- Keeps five motor leads off a spinning rotor while they pass from the winding to the rear cover.
- Datum: motor axis and the ledge where the guide stands, z = 0, rearward positive.
- Rotor: 66 mm across up to z = 14.2, then sloping to 59 mm at z = 16.2; 3,340 rpm.
- Housing bay, z = 0 to 15.5: an arc slot 4.8 wide on radius 34.5, 18° between end centres, open toward the rotor.
- Cover channel above it: 9.4 wide, radius 23.7 to 36, roof at z = 19.2. The leads leave through its roof between radius 23.7 and 28.
- Leads: three of 1.5 mm, 2.6 apart, and two of 0.6 mm between them. They rise at radius 35.1, bend at 4.5 mm radius and run inward at z = 18.25.
- The foot is glued into the bay. Once the cover is on, potting compound fills the trough between radius 25.1 and 33 and the opening in the roof, and bonds the leads and the guide's arm to the cover.
- Must insulate, and stand 100 °C.
- 1,500 needed a year.

The leads turn a corner round the rotor's rim, so the guide is an L-shaped trough: up the bay, then inward under the cover. It is open on the side away from the rotor, and the leads are simply laid in.

A year's need of this small piece fits one build of sintered PA12, which insulates and needs no mould. The trough's curved shape costs nothing extra that way.

The wall toward the rotor is about 0.8 mm. Its inner face lies at 33.5 mm radius in the bay and at z = 16.7 under the cover, which is 0.5 mm clear of the rotor in both places. The trough is 7.4 mm wide. The outer leads span 6.7 mm, so 0.35 mm is left on each side.

The foot follows the bay with 0.1 mm of play. The bay's rounded ends narrow toward its mouth and keep the guide from moving in toward the rotor.

Sintering holds only about ±0.3 mm, which is more than this play takes up. A guide can come out 0.1 mm too long for the bay, 0.1 mm too wide or too long for the channel, and 0.2 mm too tall for the cover. Each one must be tried in the bay and under the cover before it is glued in, and filed where it binds, down to the drawn size: foot 15.4 mm long and 15.4 mm high, arm 9.2 mm wide and 12.1 mm long, 19.1 mm high over all.

The same ±0.3 mm eats into the 0.5 mm to the rotor. The arm can lie 0.3 mm low, which leaves 0.2 mm, so height is filed off the top and never off the foot's underside. A foot that is 0.3 mm short can slip about 0.4 mm toward the rotor, and if its wall is thick as well, it touches. So a 0.3 mm plastic strip goes between foot and rotor on each side of the arm, and stays there until the glue has set.

The model, in build123d:

```python
"""Lead guide. A trough between the leads and the rotor: up the housing's bay, round the rim, and in under the cover's slot.

The solid stands on the ledge, at z = 0; the constants that end in _Z count from the motor's output face, 22.5 mm ahead of the ledge.
"""

from math import cos, radians, sin
from build123d import *

BODY_D = 76
FACE_Z = 42.5  # the cover's face
COVER_T = 4.5
COVER_Z = FACE_Z - COVER_T
RELIEF_H = 1.2
SLOT_X = 23.7
CHANNEL_L, CHANNEL_W, CHANNEL_R, CHANNEL_SKIN = 12.3, 9.4, 1.7, 0.8  # takes the lead guide's arm
LEDGE_Z = 22.5
BAY_D = 73.8
BAY_R = 2.4
BAY_SPAN = 18
PAD_X = 35.1
LEAD_D = 1.5
GUIDE_BORE, GUIDE_WALL, GUIDE_PLAY, TROUGH_X, TROUGH_W = 67, 0.8, 0.1, 25.1, 7.4
LEAD_BEND = 3 * LEAD_D
LEAD_Z = COVER_Z + RELIEF_H + GUIDE_WALL + LEAD_D / 2
ELBOW_X, ELBOW_Z = PAD_X - LEAD_BEND, LEAD_Z - LEAD_BEND
OUTWARD = (Align.MIN, Align.CENTER)


def polar(r, angle):
    return r * cos(radians(angle)), r * sin(radians(angle))


def arc_slot(radius, span, width):
    with BuildSketch() as sketch:
        SlotArc(Edge.make_three_point_arc(polar(radius, -span / 2), (radius, 0), polar(radius, span / 2)), width)
    return sketch.sketch


def bay(span, play=0):
    """Narrower at its mouth than within, so that the lead guide can't come out toward the rotor."""
    return arc_slot(BAY_D / 2 - BAY_R, span, 2 * (BAY_R - play))


ROOF_Z = FACE_Z - CHANNEL_SKIN


def lead_channel(play=0):
    with BuildSketch() as sketch:
        with Locations((SLOT_X + play, 0)):
            RectangleRounded(CHANNEL_L - 2 * play, CHANNEL_W - 2 * play, CHANNEL_R - play, align=OUTWARD)
    return sketch.sketch


def elbow(start, end, radius, top):
    """All that lies outside a bend of this radius round the rotor's rim, from x = start to end; the sketch's heights count from the ledge, but top from the output face."""
    z, top = ELBOW_Z - LEDGE_Z, top - LEDGE_Z
    with BuildSketch(Plane.XZ) as sketch:
        with BuildLine():
            Polyline((ELBOW_X, z + radius), (0, z + radius), (0, top), (BODY_D, top), (BODY_D, 0), (ELBOW_X + radius, 0), (ELBOW_X + radius, z))
            CenterArc((ELBOW_X, z), radius, 0, 90)
        make_face()
        with Locations((start, 0)):
            Rectangle(end - start, top, align=(Align.MIN, Align.MIN), mode=Mode.INTERSECT)
    return sketch.sketch


TROUGH_R = LEAD_BEND - LEAD_D / 2

with BuildPart() as guide:
    extrude(lead_channel(GUIDE_PLAY), ROOF_Z - LEDGE_Z)
    extrude(elbow(SLOT_X, BAY_D / 2, TROUGH_R - GUIDE_WALL, ROOF_Z - GUIDE_PLAY), CHANNEL_W, both=True, mode=Mode.INTERSECT)
    with BuildSketch():
        add(bay(BAY_SPAN, GUIDE_PLAY))
        Circle(GUIDE_BORE / 2, mode=Mode.SUBTRACT)
        Rectangle(ELBOW_X + TROUGH_R - GUIDE_WALL, CHANNEL_W - 2 * GUIDE_PLAY, align=OUTWARD, mode=Mode.SUBTRACT)
    extrude(amount=COVER_Z - GUIDE_PLAY - LEDGE_Z)
    extrude(elbow(TROUGH_X, BAY_D / 2, TROUGH_R, ROOF_Z), TROUGH_W / 2, both=True, mode=Mode.SUBTRACT)

result = guide.part
```
